- Carries a drone's two battery packs, one on top and one hung beneath.
- Packs: 78 wide x 190 long x 65 mm high, 2 kg each, lying fore and aft on 3 mm foam. They mustn't slide lengthwise; 2 mm rubber pads cushion their ends.
- Datum: tray centre, y fore and aft. Four M5 screws hang it at x = ±65.4, y = ±52.
- Two 16 mm straps go round both packs at y = ±69. Each pack also has two 20 mm straps of its own round the tray, at y = 28 and -50 for the upper pack, 50 and -28 for the lower.
- Landing legs pass at x = ±106.
- Landing at three times gravity: 118 N in all.
- 300 a year.

One sheet with stops bent from it does the whole job, so the tray is laser-cut and folded. 5052 takes the 3 mm inside radius in 3 mm sheet without cracking.

At each end one lip goes up and one down, side by side, 24 mm wide and 16 mm off centre. They rise 9.5 mm, which is 6.5 mm past the foam. With the rubber pads on, each pack has 0.5 mm of play at either end.

The plate is 184 mm square, clear of the legs. Notches 3 mm deep keep the common straps in place. Slots along the packs' sides pass the packs' own straps; each slot is 46 mm long and serves an upper and a lower strap next to each other.

Four windows take out about 70 g. Through the middle 96 mm of width remains. If all 118 N bore there, bending would be 118 x 0.131/4 = 3.9 N m, or 27 MPa.

The model, in CadQuery:

```python
"""Tray."""

from math import radians, sqrt, tan
import cadquery as cq

CLEAR_M5 = 5.5
SLEEVE_WALL = 0.3
BELLY_Z = 563
SPLAY = 21
LEG_Y = 52
SKID_X = 281
BUMPER_D = 36
SKID_Z = BUMPER_D / 2 + SLEEVE_WALL
HIP_X = SKID_X - (BELLY_Z - SKID_Z) * tan(radians(SPLAY))
TRAY_W = 184
TRAY_L = 184
TRAY_T = 3
LIP_X, LIP_W, LIP_H, LIP_R, LIP_PLAY = 16, 24, 9.5, 3, 0.5  # end stops for the packs
LIP_PAD_T = 2
HANGER_X = -6.5
PACK_SIZE = (78, 190, 65)
STRAP_YS = (-69, 69)
STRAP_W = 16
STRAP_NOTCH = 3
PACK_STRAP_Y, PACK_STRAP_STAGGER, PACK_STRAP_W = 39, 11, 20


def corners(x, y):
    return [(x, y), (-x, y), (-x, -y), (x, -y)]


HIPS = [(side, y) for side in (1, -1) for y in (-LEG_Y, LEG_Y)]
HANGERS = [(side * (HIP_X + HANGER_X), y) for side, y in HIPS]
LIP_FROM = PACK_SIZE[1] / 2 + LIP_PLAY + LIP_PAD_T - LIP_R  # where the bends begin


def rounded_plates(points, width, length, radius):
    """Plates as thick as the tray, with rounded corners, centred on the points."""
    return (
        cq.Workplane("XY")
        .pushPoints(points)
        .rect(width, length)
        .extrude(TRAY_T)
        .edges("|Z")
        .fillet(radius)
    )


def tray_flat():
    """The tray's flat; its four lips run to the start of their bends."""
    tabs = cq.Workplane("XY").rarray(2 * LIP_X, 1, 2, 1).rect(LIP_W, 2 * LIP_FROM).extrude(TRAY_T)
    notches = [(side * TRAY_W / 2, y) for side in (-1, 1) for y in STRAP_YS]
    slots = corners((PACK_SIZE[0] + STRAP_NOTCH) / 2, PACK_STRAP_Y)  # slots for each pack's own straps
    window_x = (TRAY_W / 2 + 38) / 2
    return (
        rounded_plates([(0, 0)], TRAY_W, TRAY_L, 6)
        .union(tabs)
        .cut(rounded_plates(notches, 2 * STRAP_NOTCH, STRAP_W + 4, 1))
        .cut(rounded_plates(slots, STRAP_NOTCH, 2 * PACK_STRAP_STAGGER + PACK_STRAP_W + 4, 1))
        # lightening windows
        .cut(rounded_plates([(-window_x, 0), (window_x, 0)], 30, 72, 8))
        .cut(rounded_plates([(0, -PACK_STRAP_Y), (0, PACK_STRAP_Y)], 52, 44, 8))
        .cut(cq.Workplane("XY").pushPoints(HANGERS).circle(CLEAR_M5 / 2).extrude(TRAY_T))
    )


def lip(x, end, up):
    """A lip at one end of the tray (1 or -1), bent up (1) or down (-1)."""
    plane = cq.Plane(
        origin=(x, end * LIP_FROM, TRAY_T / 2 + up * (TRAY_T / 2 + LIP_R)),
        xDir=(0, end, 0),
        normal=(end * up, 0, 0),
    )
    outer = LIP_R + TRAY_T
    return (
        cq.Workplane(plane)
        .moveTo(0, -outer)
        .threePointArc((outer * sqrt(0.5), -outer * sqrt(0.5)), (outer, 0))
        .lineTo(outer, LIP_H - LIP_R)
        .lineTo(LIP_R, LIP_H - LIP_R)
        .lineTo(LIP_R, 0)
        .threePointArc((LIP_R * sqrt(0.5), -LIP_R * sqrt(0.5)), (0, -LIP_R))
        .close()
        .extrude(LIP_W / 2, both=True)
    )


tray = tray_flat()
for end in (-1, 1):
    for up in (-1, 1):
        tray = tray.union(lip(-up * LIP_X, end, up))

result = tray
```
